- Turns a toy's crankshaft into the motion of one leg and one arm. Distances run outward from the gear case's outer face, in mm.
- Shaft end: steel, 3.5 across, with a flat 1.15 from the axis, from −3.4 to +1.1.
- The case leaves a round well, 7 across, round the shaft down to −3.6.
- On a pin 2.8 off the axis, on the flat's side, turn an arm link (from 2.5 to 4.5) and a leg plate (from 4.7 to 7.5). Both have bores of 4.6.
- They must stay on the pin, and come off for repair.
- Torque: up to 55 mN m at 67 rpm.
- A child pulling the leg down puts 66.8 N on the leg plate, across the pin.
- 400,000 a year; one design for both ends.

The pin works as a bearing and as a beam. At 4.4 mm across its root it has 0.2 mm of play in the link; its draft makes that up to 0.3 mm in the plate. The pull acts 3.8 mm from its root, and allowing for the screw hole the stress is 66.8 × 3.8/8.1 = 31 MPa, about half of what acetal takes. Link and plate are acetal too, which with a little grease runs on itself at this speed, so the pin needs no sleeve, and one moulding does the whole job.

A hub 6.4 mm across reaches into the well and grips the full length of the shaft's flat with 0.06 mm of press. The flat carries the torque and sets the angle. A disc 11.4 mm across and 2 mm thick joins hub and pin and clears the case by 0.3 mm.

The pin ends 0.3 mm beyond the leg plate. It has a pilot hole for a 2.3 × 6 tapping screw with a wafer head. The head is 6 mm across, wider than the bores, and keeps both parts on without clamping them; a common 4.4 mm head would slip through.

CAD program (FreeCAD, mm):

```python
"""Crank. z runs outward along the shaft from the toy's middle; the gear case's outer face, the brief's datum, is at z = 15.3."""

import math
import FreeCAD as App
import Part
from FreeCAD import Vector

PILOT = 1.85
PIVOT_D = 4.4
PIVOT_SCREW_L = 6
SHAFT_L = 32.8
SHAFT_D = 4
JOURNAL_D = 3.5
SHAFT_FLAT = 1.15
BEARING_X = (9, 11.7)
THROW = 2.8
CRANK_D, CRANK_HUB_D, CRANK_HUB_X, CRANK_PRESS = 11.4, 6.4, BEARING_X[1] + 0.2, 0.06
CRANK_X = (15.6, 17.6)
PIVOT_END_X = 23.1


def tan(degrees):
    return math.tan(math.radians(degrees))


def peg(at, d, h0, h1, draft):
    """A boss or a cored hole along z: d across at h0, narrowing toward h1 by its draft."""
    h = abs(h1 - h0)
    return Part.makeCone(d / 2, d / 2 - h * tan(draft), h, Vector(*at, h0), Vector(0, 0, math.copysign(1, h1 - h0)))


def block(x0, x1, y0, y1, z0, z1):
    return Part.makeBox(abs(x1 - x0), abs(y1 - y0), abs(z1 - z0), Vector(min(x0, x1), min(y0, y1), min(z0, z1)))


def lathed(points):
    """A profile of (x, z) points revolved about z."""
    ring = [Vector(x, 0, z) for x, z in [*points, points[0]]]
    return Part.Face(Part.makePolygon(ring)).revolve(Vector(0, 0, 0), Vector(0, 0, 1), 360)


def pilot(at, h0, h1):
    return peg(at, PILOT, h0, h1, 0.6)


def beyond_flat(s, less=0):
    """What the flat takes from an end of the crankshaft. The two flats face opposite ways, which sets the cranks half a turn apart."""
    return block(-SHAFT_D, SHAFT_D, s * (less - SHAFT_FLAT), -s * SHAFT_D, s * CRANK_HUB_X, s * SHAFT_L)


bore, mouth = (JOURNAL_D - CRANK_PRESS) / 2, CRANK_HUB_X

# pressed onto the flat as far as the floor
socket = lathed([(0, mouth), (bore + 0.3, mouth), (bore, mouth + 0.3), (bore, SHAFT_L / 2), (0, SHAFT_L / 2)])
socket = socket.cut(beyond_flat(1, CRANK_PRESS / 2))
lead_in = [(-SHAFT_FLAT - 0.3, mouth), (0.1 - SHAFT_FLAT, mouth + 0.4), (0, mouth), (-SHAFT_FLAT - 0.3, mouth)]
lead_in = Part.Face(Part.makePolygon([Vector(-1.2, y, z) for y, z in lead_in])).extrude(Vector(2.4, 0, 0))
socket = socket.fuse(lead_in).removeSplitter()

crank = peg((0, 0), CRANK_HUB_D, CRANK_X[0], mouth, 0.5)
crank = crank.multiFuse([
    Part.makeCylinder(CRANK_D / 2, CRANK_X[1] - CRANK_X[0], Vector(0, 0, CRANK_X[0])),
    peg((0, -THROW), PIVOT_D, CRANK_X[1], PIVOT_END_X, 0.5),
]).removeSplitter().Solids[0]
ends = [e for e in crank.Edges if min(abs(e.CenterOfMass.z - z) for z in (mouth, PIVOT_END_X)) < 1e-3]
crank = crank.makeChamfer(0.3, ends)
crank = crank.cut(socket)
crank = crank.cut(pilot((0, -THROW), PIVOT_END_X, PIVOT_END_X - PIVOT_SCREW_L - 0.7))

result = crank.removeSplitter()
Part.show(result)
```
